The fine filter of our pool robot is a basket that lifts out by a bail, full and dripping: 40 N, half on each foot. 30,000 a year, chlorinated water.

x is forward from mid-length, z from the floor, w above the plane z = 140.3 - 0.11x.

It stands on a chassis collar at z = 29, round an inlet at x 28 to 58, y ±69. Its top hangs in a deck opening at x -5.2 to 127.2, y ±126.7, and seals on foam at w 22; above w 24.3 is the lid. The bail's feet, 19 x 7 mm with 2.9 mm pilots, end at x 44.5, y ±79, z 34.2. A 1.6 mm flap over the inlet turns on 3.5 mm pins at x 63, y ±71.7 to ±75.9, z 47.8, and must stop at 60°; its tabs, at y ±55.7 to ±71.7, reach 4.5 mm ahead of the pins' axis. A finger on each leg of the bail lies over a pin, at z 49.8, and keeps it down. The fine mesh is 0.3 mm woven polyester. Dirt must stay in when the flow stops.

Most of this basket should be mesh, so I mould a frame of polypropylene round four flat mesh panels. PP is light and tough, and stands pool water well. Walls are 2 mm with 8 mm bars between 24 windows. The front leans by 22° and the sides by 5.6°, which fills the deck's opening and lets the frame draw from the core.

A flange at the top lands on the foam at w 22. The inlet continues as a throat up to z = 47, 16 mm above the floor, so that dirt settles round it and the flap closes on top. The flap's bearings are open upward for assembly, and a sloping rib at each side stops it at 60°.

The bail's feet stand in sockets and are screwed from below. Under each the floor is 2 mm thick; 20 N round a 6.7 mm head shears it at 0.5 MPa.

The model, in build123d:

```python
"""Outer basket."""

import math
from functools import cache
from build123d import *

DRAFT = 0.6  # degrees, on ribs, bosses and bores
TILT, RIM_Z = 6.3, 140.3
LEDGE_W = 24.3
SILL_W = 19.9
GASKET_T = 3
GASKET_SQUEEZE = 0.9
SEAL_W = SILL_W + GASKET_T - GASKET_SQUEEZE  # all that lands on the gasket ends here
INLET_X0, INLET_X1, INLET_HALF = 28, 58, 69
OUTER = dict(z=29, rear=-3, front=78, half=113, rake=0.405, flare=0.098, r_rear=12, r_front=16, wall=2, top=LEDGE_W)
BASKET_RIM, REAR_LEAN, MULLION_Y, BAR, MESH_T = (-8, 130.5, 130, 20), 0.012, 54, 8, 0.3
WINDOW_TOP_W, MID_BAR_W = 15, -44.5
THROAT_Z, VALVE_X, VALVE_T, VALVE_OPEN = 47, 63, 1.6, 60
VALVE_TAB_Y = 62
VALVE_TAB_L = 4.5
BAIL_X = 44.5
BAIL_Y = 79
FOOT_Z = 34.2
FOOT_SEAT = 32.2
SLOPE = math.tan(math.radians(TILT))
AXES = {"z": lambda u, v, h: Vector(u, v, h), "y": lambda u, v, h: Vector(u, h, v), "x": lambda u, v, h: Vector(h, u, v)}


def tan(degrees):
    return math.tan(math.radians(degrees))


def polar(r, degrees, u=0, v=0):
    return u + r * math.cos(math.radians(degrees)), v + r * math.sin(math.radians(degrees))


def rect(u0, u1, v0, v1, r=0):
    return [(u0, v0, r), (u1, v0, r), (u1, v1, r), (u0, v1, r)]


def about(u, v, half_u, half_v, r=0):
    return rect(u - half_u, u + half_u, v - half_v, v + half_v, r)


def outline(corners, h, axis="z", inset=0.0):
    """A closed sketch through corners (u, v[, radius]) at h along the axis, set in by inset."""
    points = [Vector(c[0], c[1]) for c in corners]
    hand = math.copysign(1, sum(a.cross(b).Z for a, b in zip(points, points[1:] + points[:1])))
    turns = []
    for k, p in enumerate(points):
        a, b = (p - points[k - 1]).normalized(), (points[(k + 1) % len(points)] - p).normalized()
        bend = math.atan2(a.cross(b).Z, a.dot(b))
        left = (Vector(-a.Y, a.X) + Vector(-b.Y, b.X)).normalized()
        p = p + left * (hand * inset / math.cos(bend / 2))
        r = corners[k][2] if len(corners[k]) > 2 else 0
        r = max(r - inset * hand * math.copysign(1, bend), 0.2) if r else 0
        run = r * math.tan(abs(bend) / 2)
        crest = p + left * math.copysign(r / math.cos(bend / 2) - r, bend)
        turns.append([AXES[axis](q.X, q.Y, h) for q in (p - a * run, crest, p + b * run)])
    edges = []
    for turn, after in zip(turns, turns[1:] + turns[:1]):
        if (turn[2] - turn[0]).length > 1e-6:
            edges.append(Edge.make_three_point_arc(*turn))
        if (after[0] - turn[2]).length > 1e-6:
            edges.append(Edge.make_line(turn[2], after[0]))
    return Wire(edges)


def prism(corners, start, end, draft=DRAFT, axis="z", inset=0.0):
    """The sketch, true to size at start, extruded to end; it narrows by the draft on the way."""
    first = outline(corners, start, axis, inset)
    if not draft:
        return Solid.extrude(Face(first), AXES[axis](0, 0, end - start))
    return Solid.make_loft([first, outline(corners, end, axis, inset + abs(end - start) * tan(draft))], ruled=True)


def peg(u, v, d, start, end, draft=DRAFT, axis="z"):
    """A round boss or hole, d across at start; it narrows by the draft toward end."""
    length = abs(end - start)
    plane = Plane(AXES[axis](u, v, start), z_dir=AXES[axis](0, 0, end - start))
    return Solid.make_cone(d / 2, d / 2 - length * tan(draft), length, plane) if draft else Solid.make_cylinder(d / 2, length, plane)


def pair(*shapes):
    """The features on the left side, and their mirror images on the right."""
    solids = [s for shape in shapes for s in shape.solids()]
    return solids + [s.mirror(Plane.XZ) for s in solids]


def within(limit, *shapes):
    """What lies of each feature inside the limit."""
    return [s for shape in shapes for s in shape.intersect(limit).solids()]


def rim(x, w=0.0):
    return RIM_Z - SLOPE * x + w


def slab(w0, w1):
    """All between two planes that slope with the rim."""
    return prism([(-260, rim(-260, w0)), (260, rim(260, w0)), (260, rim(260, w1)), (-260, rim(-260, w1))], -260, 260, 0, "y")


def rear_x(b, z, under=0.0):
    return b["rear"] - REAR_LEAN * (z - b["z"]) + under


def front_x(b, z, under=0.0):
    return b["front"] + b["rake"] * (z - b["z"]) - under * math.hypot(1, b["rake"])


def side_y(b, z, under=0.0):
    return b["half"] + b["flare"] * (z - b["z"]) - under * math.hypot(1, b["flare"])


def basket_body(b, under):
    low, high = b["z"] + under, 180
    with BuildPart() as body:
        add(prism([(rear_x(b, low, under), low), (front_x(b, low, under), low), (front_x(b, high, under), high), (rear_x(b, high, under), high)], -150, 150, 0, "y"))
        add(prism([(s * side_y(b, z, under), z) for s, z in ((-1, low), (1, low), (1, high), (-1, high))], -50, 200, 0, "x"), mode=Mode.INTERSECT)
        corners = body.edges().filter_by(lambda edge: abs(edge.tangent_at(0).Z) > 0.5).sort_by(Axis.X)
        fillet(corners[:2], b["r_rear"] - under)
        fillet(corners[2:], b["r_front"] - under)
    return body.part.solid()


def level(wall_x, w):
    """The height at which a wall or bar x(z) lies w over the rim."""
    z = RIM_Z
    for _ in range(6):
        z = rim(wall_x(z), w)
    return z


def window_rows(b, wall_x):
    return ((b["z"] + 6.5, level(wall_x, MID_BAR_W - BAR / 2)), (level(wall_x, MID_BAR_W + BAR / 2), level(wall_x, WINDOW_TOP_W - LEDGE_W + b["top"])))


def side_bars(b):
    """The rear and front limits of a side's windows, and the bar between them, as x(z)."""
    return (lambda z: rear_x(b, z, b["r_rear"] + 2)), (lambda z: 42.5 + 0.11 * (z - 35)), (lambda z: front_x(b, z) - b["r_front"] - 3)


def window_edge(b, z):
    return side_y(b, z) - b["r_front"] - 3


def basket_windows(b):
    first, middle, last = side_bars(b)
    cuts = []
    for left, right in ((first, lambda z: middle(z) - BAR / 2), (lambda z: middle(z) + BAR / 2, last)):
        for (a0, a1), (b0, b1) in zip(window_rows(b, left), window_rows(b, right)):
            cuts.append(prism([(left(a0), a0, 4), (right(b0), b0, 4), (right(b1), b1, 4), (left(a1), a1, 4)], 98, 135, 0, "y"))
    for wall, reach in ((rear_x, (15, -15)), (front_x, (60, 140))):
        for z0, z1 in window_rows(b, lambda z: wall(b, z)):
            cuts.append(prism(rect(BAR / 2, MULLION_Y - BAR / 2, z0, z1, 4), *reach, 0, "x"))
            cuts.append(prism([(MULLION_Y + BAR / 2, z0, 4), (window_edge(b, z0), z0, 4), (window_edge(b, z1), z1, 4), (MULLION_Y + BAR / 2, z1, 4)], *reach, 0, "x"))
    return pair(*cuts)


def mesh_corners(b, wall, side=1):
    """Where a panel of mesh lies: flush with the inside of a wall, and a little larger than its windows."""
    lap, t = 1.5, b["wall"]
    if wall == "side":
        first, _, last = side_bars(b)
        ends = [(lambda z: first(z) - lap, 0), (lambda z: last(z) + lap, 0), (lambda z: last(z) + lap, 1), (lambda z: first(z) - lap, 1)]
        heights = [window_rows(b, x)[k][k] + lap * (2 * k - 1) for x, k in ends]
        return [Vector(x(z), side * side_y(b, z, t), z) for (x, _), z in zip(ends, heights)]
    x = rear_x if wall == "rear" else front_x
    rows = window_rows(b, lambda z: x(b, z))
    return [Vector(x(b, z, t), s * (window_edge(b, z) + lap), z) for z, s in ((rows[0][0] - lap, -1), (rows[0][0] - lap, 1), (rows[1][1] + lap, 1), (rows[1][1] + lap, -1))]


def mesh_plane(b, wall, side=1):
    """The plane of a panel; both side panels are the same flat piece, one of them turned over."""
    p = mesh_corners(b, wall, side)
    normal = (p[1] - p[0]).cross(p[3] - p[0]).normalized()
    outward = normal.dot(p[0] - Vector(40, 0, p[0].Z)) > 0
    return Plane(p[0] if outward else p[0] - normal * MESH_T, x_dir=p[1] - p[0], z_dir=normal)


def mesh_outline(b, wall):
    plane = mesh_plane(b, wall)
    return [tuple(plane.to_local_coords(p))[:2] for p in mesh_corners(b, wall)]


def mesh_panel(b, wall):
    with BuildPart() as panel:
        with BuildSketch():
            Polygon(*mesh_outline(b, wall), align=None)
        extrude(amount=MESH_T, dir=(0, 0, 1))
    return panel.part


def mesh_inserts(b):
    return [mesh_plane(b, wall, side).location * mesh_panel(b, wall).solid() for wall, side in (("rear", 1), ("front", 1), ("side", 1), ("side", -1))]


def inlet_plan():
    return rect(INLET_X0, INLET_X1, -INLET_HALF, INLET_HALF, 1)


def foot_plan():
    """Where a foot of the handle stands."""
    return rect(BAIL_X - 9.8, BAIL_X + 9.8, BAIL_Y - 3.7, BAIL_Y + 3.7)


def flap_stop():
    """A rib ahead of the throat, on whose slope a tab of the open flap lies flat."""
    touch = polar(VALVE_T / 2 + 0.05, -90 - VALVE_OPEN, VALVE_X, THROAT_Z + VALVE_T / 2)
    top, foot = (polar(r, -VALVE_OPEN, *touch) for r in (1.5, VALVE_TAB_L + 2))
    side = prism([(INLET_X1, OUTER["z"]), (foot[0] + 0.3, OUTER["z"]), foot, top, (INLET_X1, top[1])], VALVE_TAB_Y - 2, VALVE_TAB_Y + 2, 0, "y")
    return within(side, prism(rect(INLET_X1 + 1, VALVE_X + 5, VALVE_TAB_Y - 0.9, VALVE_TAB_Y + 0.9), OUTER["z"] + 1, THROAT_Z))[0]


@cache
def make_outer_basket():
    """It carries throat, flap and handle, so that the handle lifts the whole filter from below."""
    b, (x0, x1, half, r), inserts, floor = OUTER, BASKET_RIM, mesh_inserts(OUTER), OUTER["z"] + OUTER["wall"]
    flange = [(x0, -half, r - 4), (x1, -half, r), (x1, half, r), (x0, half, r - 4)]
    bearing = [(VALVE_X - 2, THROAT_Z - 1.2, 1.95), (VALVE_X + 2, THROAT_Z - 1.2, 1.95), (VALVE_X + 2.1, THROAT_Z + 4), (VALVE_X - 2.1, THROAT_Z + 4)]
    with BuildPart() as basket:
        add([basket_body(b, 0), *within(slab(SEAL_W, 60), prism(flange, 175, 140, 0))])
        add([basket_body(b, b["wall"]), slab(b["top"], 80), *basket_windows(b)], mode=Mode.SUBTRACT)
        add(inserts, mode=Mode.SUBTRACT)
        # the throat, the flap's bearings and stops, and a socket for each foot of the handle, with a recess under it for the screw's head
        add([prism(inlet_plan(), floor - 1, THROAT_Z, inset=-2.2), *pair(prism(about(VALVE_X, 73.7, 4.1, 1.7), floor - 1, THROAT_Z + 2), flap_stop(), prism(foot_plan(), floor - 1, THROAT_Z - 1, inset=-1.9))])
        add([prism(inlet_plan(), 25, THROAT_Z + 1), *pair(prism(foot_plan(), FOOT_Z, THROAT_Z, -DRAFT), prism(foot_plan(), FOOT_SEAT, b["z"] - 1, -DRAFT), peg(BAIL_X, BAIL_Y, 3.8, FOOT_SEAT - 1, FOOT_Z + 1, 0), prism(bearing, 71.5, 76, 0, "y"))], mode=Mode.SUBTRACT)
    return basket.part


result = make_outer_basket()
```
